A small drone's motor, 7 mm across, stands in a plastic cup and needs something to hold it down and centre its top while letting cooling air out; each drone has four, so 800,000 are needed a year. Measured from the floor along the motor's axis, the can ends at 21 mm with a 2.5 mm nose to 21.5, the cup's rim is at 17 mm and 4.8 mm radius, and a spinning hub of 3.3 mm diameter starts at 22.2. The cup has three slots at 120°, 3.3 mm wide, open to 4.9 mm radius and cut down to 10.7 mm, each crossed outside by a bar whose underside is at 12.3 mm; customers pull propellers off by hand, which lifts the motor with up to 20 N.

Holding 20 N without screws suggests a snap cap, and PP bears the bending. It is injection moulded.

The top is 1 mm thick, from the can at 21 mm to 22 mm, which leaves 0.2 mm under the hub. Its 4 mm hole clears the motor's nose, and a 7.1 mm recess centres the can.

Three tongues hang from the skirt into the cup's slots. They are 0.85 mm thick and stand 0.5 mm off the can, so they can bend inward by the 0.37 mm that the barbs need to pass. They are curved like the skirt, so at their 3.3 mm wide roots the inner corners lie 0.69 mm from the bending axis. Over about 5 mm of length that strains them by 3 × 0.69 × 0.37 / 5² = 3.1%, which PP still bears. Under 20 N the three barbs bear 20 / (3 × 0.37 × 2.8) = 6.4 MPa.

The tongues narrow from 3.3 to 2.7 mm, which leads them into the slots and gives the mould's shut-offs their 3°. Three windows, 2.4 mm wide, sit between the tongues. They run out through the top edge, so they let air out and still draw straight.

CAD program (build123d, mm):

```python
"""Motor cap."""

import math
from build123d import *

DRAFT, BOSS_DRAFT, SHUT_DRAFT = 0.6, 0.9, 3  # walls and ribs; bosses and bores; edges of openings, where the mould's halves shut on each other
LEAN, TAPER, SHUT = (math.tan(math.radians(a)) for a in (DRAFT, BOSS_DRAFT, SHUT_DRAFT))
MOTOR_D = 7
MOTOR_TOP_Z = 21
POD_R = 4.85
POD_RIM_Z = 17
LOOP_Z = 12.3
TONGUE_W, TONGUE_Z, BARB, CAP_WINDOW_W, CAP_WINDOW_Z = 3.1, 10.9, 0.45, 2.4, 18.6


def rod(d, start, end):
    return Solid.make_cylinder(d / 2, (Vector(end) - Vector(start)).length, Plane(start, z_dir=Vector(end) - Vector(start)))


def prismoid(*rings):
    """Flat faces through outlines whose sides are parallel."""
    sides = [[a[k - 1], a[k], b[k], b[k - 1]] for a, b in zip(rings, rings[1:]) for k in range(len(a))]
    return Solid(Shell([Face(Wire.make_polygon(points)) for points in (rings[0], rings[-1], *sides)])).fix()


def rib(x0, x1, y0, y1, z0, z1, lean=LEAN):
    """A drafted rib or pocket, of these sizes at z1 and wider towards its root at z0."""
    (x0, x1), (y0, y1) = sorted((x0, x1)), sorted((y0, y1))
    root, tip = ([(x0 - g, y0 - g, z), (x1 + g, y0 - g, z), (x1 + g, y1 + g, z), (x0 - g, y1 + g, z)] for z, g in ((z0, abs(z1 - z0) * lean), (z1, 0)))
    return prismoid(root, tip)


def turned(points, angle=360):
    """An outline (r, z), turned about z."""
    return Solid.revolve(Face(Wire.make_polygon([(r, 0, z) for r, z in points])), angle, Axis.Z)


CAP_WALL = 0.85  # of skirt and tongues
CAP_TOP_Z, CAP_BORE_R, CAP_HOLE_R, BARB_Z = MOTOR_TOP_Z + 1, POD_R - CAP_WALL, 2, LOOP_Z - 0.25
CAP_ROOM = [(0, MOTOR_TOP_Z), (MOTOR_D / 2 + 0.04, MOTOR_TOP_Z), (MOTOR_D / 2 + 0.06, MOTOR_TOP_Z - 1.2), (CAP_BORE_R - 0.09, MOTOR_TOP_Z - 1.7), (CAP_BORE_R, TONGUE_Z - 1), (0, TONGUE_Z - 1)]


def cap_tongues(reach):
    """The width of the cap's three tongues, out to that radius; they narrow downward by the shut-off's draft."""
    half = TONGUE_W / 2 + 0.1 - (POD_RIM_Z - TONGUE_Z + 1) * SHUT
    return [rib(2.4, reach, -half, half, POD_RIM_Z + 1, TONGUE_Z - 1, SHUT).rotate(Axis.Z, angle) for angle in (60, 180, 300)]


with BuildPart() as cap:
    with BuildSketch(Plane.XZ) as outline:
        Polygon((CAP_HOLE_R, TONGUE_Z), (POD_R - 0.1, TONGUE_Z), (POD_R + BARB, BARB_Z - 0.2), (POD_R + BARB, BARB_Z), (POD_R, BARB_Z), (POD_R - 0.09, CAP_TOP_Z), (CAP_HOLE_R, CAP_TOP_Z), align=None)
        fillet(outline.vertices().group_by(Axis.Y)[-1].sort_by(Axis.X)[-1], 0.5)
    revolve(axis=Axis.Z)
    add(turned(CAP_ROOM), mode=Mode.SUBTRACT)
    with BuildPart(mode=Mode.SUBTRACT):  # three tongues hang from the skirt
        add(rod(14, (0, 0, TONGUE_Z - 1), (0, 0, POD_RIM_Z)))
        add(cap_tongues(8), mode=Mode.SUBTRACT)
    for angle in (0, 120, 240):  # cooling windows
        with BuildSketch(Plane.YZ.rotated((0, 0, angle)).offset(3)):
            with Locations((0, CAP_WINDOW_Z + 3)):
                RectangleRounded(CAP_WINDOW_W, 6, 0.9)
        extrude(amount=3, mode=Mode.SUBTRACT)

result = cap.part
```
